- Protects the nose edge of a quadcopter's 2 mm floor plate in rough landings on grass and tarmac.
- Datum: midway between two M3 screws that stand 24 mm apart across the nose.
- The plate's edge lies 6.2 mm ahead of the screw line in the middle and 4.2 mm at the corners. Its sides are 15.5 mm from the centre.
- The plate's underside is 2.5 mm above the ground when the aircraft stands.
- The screws come from below through this part and the plate into posts of 5.5 mm diameter, which stand on the plate's top. Their heads are 5.7 mm wide and 1.65 mm high. Each clamps with 250 N.
- 500 a year; no money for a mould.

I make it a shoe that slides onto the plate from the front, so that the two screws already there hold it. The groove for the plate would need a slide in a mould; printed in PA12 powder it needs neither tool nor supports.

The groove has 0.3 mm of play round the plate's edge and above it. A 1 mm lip laps over the plate's front edge, and the rest is open above for the posts. The wall outside the edge is about 1.3 mm.

The ground limits the screw seats. A 0.8 mm seat and a 1.65 mm head use 2.45 of the 2.5 mm available. The floor's underside is 0.6 mm above the ground, so the heads stand 0.55 mm proud and will scuff. Under each head 250 N on about 17 mm² makes 15 MPa, as much as I want on nylon for long.

The model, in build123d:

```python
"""Bumper. A shoe that slides onto the front plate's nose. The standoff screws clamp it to the plate.
Origin midway between the two screws, on the ground; the nose points to -x."""

import math
from build123d import *

PLATE_T = 2
ARM_Z = 4.5  # the plate's top, above the ground
FRONT_Z = ARM_Z - PLATE_T
M3 = 3
NOSE_POST = (-79, 12)
FRONT_HALF = [(-85.2, 0, 0), (-85.2, 4.5, 5), (-83.7, 8.5, 5), (-83.2, 15.5, 3.8), (-76, 15.5, 5), (-72, 14.8, 10), (-43, 14.8, 30), (-30, 19.5, 8), (-11.5, 19.5, 4), (-4, 14, 6), (4, 14, 6), (11.5, 19.5, 4), (31, 19.5, 4), (31, 11, 4), (22, 6, 6), (22, 0, 0)]
HEAD_POCKET = 6.3  # for an M3 button head
PRINT_PLAY = 0.3
BUMPER_HALF = [(-86.8, 0, 0), (-86.8, 4.8, 6), (-85.3, 8.8, 4), (-84.7, 17.1, 5.2), (-75, 17.1, 1), (-73.5, 8, 2), (-77, 5, 4), (-77, 0, 0)]
BUMPER_Z, BUMPER_TOP, BUMPER_LIP, BUMPER_SEAT = 0.6, 5.8, 1, 0.8  # the lip lies over the plate's edge
UP = (Align.CENTER, Align.CENTER, Align.MIN)


def pair(x, y):
    return [(x, -y), (x, y)]


def flipped(corners):
    return [(x, -y, r) for x, y, r in reversed(corners)]


def both_sides(half):
    """The whole outline from its +y half. Sharp points on the centre line only mark where the half ends."""
    return [c for c in half if c[1] or c[2]] + flipped([c for c in half if c[1]])


def outline(corners):
    """A face from corners (x, y, radius): straight lines and tangent arcs."""
    points, bends = [Vector(x, y) for x, y, _ in corners], []
    for k, (_, _, radius) in enumerate(corners):
        at = points[k]
        back, on = (points[k - 1] - at).normalized(), (points[(k + 1) % len(points)] - at).normalized()
        half = math.radians(back.get_angle(on)) / 2
        bends.append((at + back * (radius / math.tan(half)), at + (back + on).normalized() * (radius / math.sin(half) - radius), at + on * (radius / math.tan(half))) if radius else (at, at, at))
    with BuildSketch() as sketch:
        with BuildLine():
            for (start, middle, end), following in zip(bends, bends[1:] + bends[:1]):
                if start != end:
                    ThreePointArc(start, middle, end)
                if (following[0] - end).length > 1e-5:
                    Line(end, following[0])
        make_face()
    face = sketch.sketch.face()
    return face if face.normal_at().Z > 0 else -face


shift = Pos(-NOSE_POST[0], 0)
plate = shift * outline(both_sides(FRONT_HALF))
with BuildPart() as bumper:
    extrude(Pos(0, 0, BUMPER_Z) * shift * outline(both_sides(BUMPER_HALF)), amount=BUMPER_TOP - BUMPER_Z)
    with BuildSketch(Plane.XY.offset(FRONT_Z)):  # the groove for the plate
        add(plate)
        offset(amount=PRINT_PLAY)
    extrude(amount=PLATE_T + PRINT_PLAY, mode=Mode.SUBTRACT)
    with BuildSketch(Plane.XY.offset(ARM_Z)):  # open above, but for the lip along the front
        add(Pos(BUMPER_LIP + PRINT_PLAY, 0) * plate)
        offset(amount=PRINT_PLAY)
    extrude(amount=BUMPER_TOP, mode=Mode.SUBTRACT)
    with Locations(*pair(0, NOSE_POST[1])):
        Cylinder((M3 + PRINT_PLAY) / 2, FRONT_Z, align=UP, mode=Mode.SUBTRACT)
        Cylinder(HEAD_POCKET / 2, FRONT_Z - BUMPER_SEAT, align=UP, mode=Mode.SUBTRACT)

result = bumper.part
```
